Please close this toy gearbox from above. Measure from the spindle's axis and the joint plane (z = 0), with x toward the motor; sizes in mm.

Three upright 2 mm steel shafts, at x 0, 11.5 and 23, end at z 6.5 and need their upper support here. The one at x 23 carries a crown gear 17.7 across whose back is at z 4.45; its mesh pushes it upward. The largest gear in the box is 18.7 across. The motor lies level, front face at x 35.5, can 20.1 across, 15.1 over level flats, 25 long, with two terminals at its rear end. The lower half has ears at (−8, 21), (14, −17.6), (38, 15.5) and (52, −15.5), each with a 2.9 hole in a recess 5 across and 1.3 deep.

With the motor stalled, the spindle carries 84 mN m through a gear of 9 mm pitch radius. Gears are greased, and 100,000 boxes are built a year.

Shaft centres matter most here, as the teeth are small. All three bearings are therefore cored in the same half of the tool, and no parting line can shift one against another. They are blind holes, 2.12 mm wide and 2 mm deep, in bosses 4.6 mm across, and grease stays in.

Acetal lets the steel run directly in them. At stall the spindle's gear pushes with 84 / 9 = 9.3 N. If this bearing took it all, that would be 9.3 / (2 × 1.8), under 3 MPa.

The bosses come down to z = 4.7. That leaves the crown gear 0.25 mm, so it cannot climb out of mesh. Over the gears the inside is only 5.2 mm high, and it steps up to 7.6 mm over the motor, whose flats it holds.

Dowels on the four ears line the halves up before the screws go in. The piece pulls straight, without slides.

CAD program (build123d, mm):

```python
"""Gearbox cover."""

from math import radians, tan
from build123d import *

THIN = 1.4  # inner housings
DRAFT = 1
RIB_DRAFT = 0.6
PLAY = 0.2  # between mouldings that slip into each other
LEAD_IN = 0.3
CLEAR_D = 2.9
LUG_D, LUG_LOW, LUG_HIGH, DOWEL_D, DOWEL_H = 7, 2.4, 2.2, 4.8, 1.2
PRESS_D = 1.95
RUN_D = 2.12
TURRET_NECK_D = 5.8
TURRET_NECK_H = 2.6
THRUST_R = 4.4
MODULE = 0.5
PINION = 10
SPUR = 36
CROWN_BACK = 4.45
CENTRES = MODULE * (PINION + SPUR) / 2
SPUR_Z = (-6.2, -3.8, -1.6)  # faces of the two spur stages, from the gearbox's joint
MOTOR_D = 20.1
MOTOR_FLATS = 15.1
MOTOR_L = 25
MOTOR_BOSS_D = 6.1
MOTOR_TAB_Y = 6.6
CRADLE_HALF, CRADLE_H = MOTOR_D / 2 + 0.15, MOTOR_FLATS / 2 + 0.05
GEARBOX_MOTOR_X = 35.5
GEARBOX_ROOF = 5.2
SEAT_Z, GEARBOX_FOOT = (-8.6, 6.7), -11
GEARBOX_LUGS = ((-8, 21), (14, -17.6), (38, 15.5), (52, -15.5))
GEAR_PINS = ((CENTRES, 0), (2 * CENTRES, 0))
CUT = Mode.SUBTRACT


def lean(height, draft=DRAFT):
    return abs(height) * tan(radians(draft))


def drafted(sketch, z0, z1, draft=DRAFT):
    with BuildPart() as feature:
        extrude(sketch, abs(z1 - z0), dir=(0, 0, 1), taper=draft)
        if z1 < z0:
            mirror(about=Plane.XY, mode=Mode.REPLACE)
    return feature.part.moved(Pos(0, 0, z0))


def block(x0, x1, y0, y1, z0, z1, draft=DRAFT, r=0):
    with BuildSketch() as plan:
        with Locations(((x0 + x1) / 2, (y0 + y1) / 2)):
            Rectangle(abs(x1 - x0), abs(y1 - y0))
        if r:
            fillet(plan.vertices(), r)
    return drafted(plan.sketch, z0, z1, draft)


def slot(a, b, width, z0, z1, draft=DRAFT):
    """Round-ended, between the centres a and b."""
    with BuildSketch() as plan:
        SlotCenterPoint(((a[0] + b[0]) / 2, (a[1] + b[1]) / 2), b, width)
    return drafted(plan.sketch, z0, z1, draft)


def outline(points):
    """A polygon; a third number rounds that corner."""
    with BuildSketch() as plan:
        Polygon(*[p[:2] for p in points], align=None)
        for x, y, radius in (p for p in points if len(p) == 3):
            fillet(plan.vertices().sort_by_distance((x, y, 0))[0], radius)
    return plan.sketch


def turned(*points, at=(0, 0)):
    """A section (r, z) revolved about an upright axis."""
    with BuildPart() as feature:
        with BuildSketch(Plane.XZ):
            add(outline(points))
        revolve(axis=Axis.Z)
    return feature.part.moved(Pos(*at))


def pillar(at, d, z0, z1, draft=DRAFT):
    return turned((0, z0), (d / 2, z0), (d / 2 - lean(z1 - z0, draft), z1), (0, z1), at=at)


def bore(at, d, z0, z1, lead=LEAD_IN):
    """A hole on a straight core pin, with a lead-in at z0."""
    way = 1 if z1 > z0 else -1
    return turned((0, z0), (d / 2 + lead, z0), (d / 2, z0 + way * lead), (d / 2, z1), (0, z1), at=at)


def roller(centre, d, length, axis):
    """A level cylinder along "x" or "y"."""
    with BuildPart() as feature:
        with Locations(centre):
            Cylinder(d / 2, length, rotation=(0, 90, 0) if axis == "x" else (90, 0, 0))
    return feature.part


def shaft_bore(z0, z1, d=PRESS_D):
    lead = 0.15
    return turned((0, z0), (d / 2 + lead, z0), (d / 2, z0 + lead), (d / 2, z1 - lead), (d / 2 + lead, z1), (0, z1))


def cradle(x, way):
    """Room of a 130 motor whose front face lies at x: can, boss and terminals."""
    can = block(x - 0.08, x + MOTOR_L + 0.15, -CRADLE_HALF, CRADLE_HALF, -way, way * CRADLE_H, RIB_DRAFT)
    tabs = block(x + MOTOR_L - 1, x + MOTOR_L + THIN + 0.6, -MOTOR_TAB_Y - 1.5, MOTOR_TAB_Y + 1.5, -way, way * (MOTOR_BOSS_D / 2 + 0.4))
    return [can, tabs, roller((x - 0.8, 0, 0), MOTOR_BOSS_D + 0.1, 2 * THIN, "x")]


def motor_box(x, way):
    return block(x - THIN, x + MOTOR_L + THIN + 0.1, -CRADLE_HALF - THIN, CRADLE_HALF + THIN, 0, way * (CRADLE_H + THIN), r=1.5)


def lugs(places, roots, way):
    """Ears for the screws; the upper half's have dowels."""
    ears = [slot(root, at, LUG_D, 0, LUG_HIGH if way > 0 else -LUG_LOW, 2) for at, root in zip(places, roots)]
    return ears + [pillar(at, DOWEL_D, 0.1, -DOWEL_H, 5) for at in places if way > 0]


def lug_holes(places, way):
    return [pillar(at, CLEAR_D, -3, 3, 0) for at in places] + [pillar(at, DOWEL_D + PLAY, 0.1, -DOWEL_H - 0.1, 5) for at in places if way < 0]


def gearbox_rooms(way):
    depth = GEARBOX_ROOF if way > 0 else -CRADLE_H
    with BuildPart() as gears:
        add(slot((0, 0), (GEARBOX_MOTOR_X, 0), 2 * CRADLE_HALF, -way, depth, RIB_DRAFT))
        add(block(GEARBOX_MOTOR_X - THIN - 0.1, 80, -20, 20, way * 9, -way * 2, RIB_DRAFT), mode=CUT)
    return [gears.part, *cradle(GEARBOX_MOTOR_X, way)]


way = 1

depth, pins = (GEARBOX_ROOF, ((0, 0), *GEAR_PINS)) if way > 0 else (-CRADLE_H, GEAR_PINS)
face, seat = (CROWN_BACK + 0.25, SEAT_Z[1]) if way > 0 else (SPUR_Z[0] - PLAY, SEAT_Z[0])
with BuildPart() as half:
    add([slot((0, 0), (GEARBOX_MOTOR_X, 0), 2 * (CRADLE_HALF + THIN - 0.05), 0, depth + way * THIN), motor_box(GEARBOX_MOTOR_X, way)])
    add(lugs(GEARBOX_LUGS, [(max(x, 0), y / abs(y) * 7) for x, y in GEARBOX_LUGS], way))
    add([*gearbox_rooms(way), *lug_holes(GEARBOX_LUGS, way)], mode=CUT)
    add([pillar(at, 4.6, seat + way, face, 0) for at in pins])  # blind bearings of the shafts
    if way < 0:  # socket of the turret's neck, and over it the spindle's own lower bearing
        socket = GEARBOX_FOOT + TURRET_NECK_H + PLAY
        add([pillar((0, 0), 2 * THRUST_R, depth - 0.5, GEARBOX_FOOT), pillar((0, 0), 4.6, depth - 0.5, face, 0)])
        add([bore((0, 0), TURRET_NECK_D + PLAY, GEARBOX_FOOT, socket), shaft_bore(socket, face, RUN_D)], mode=CUT)
    add([bore(at, RUN_D, face, seat, 0.2) for at in pins], mode=CUT)

result = half.part
```
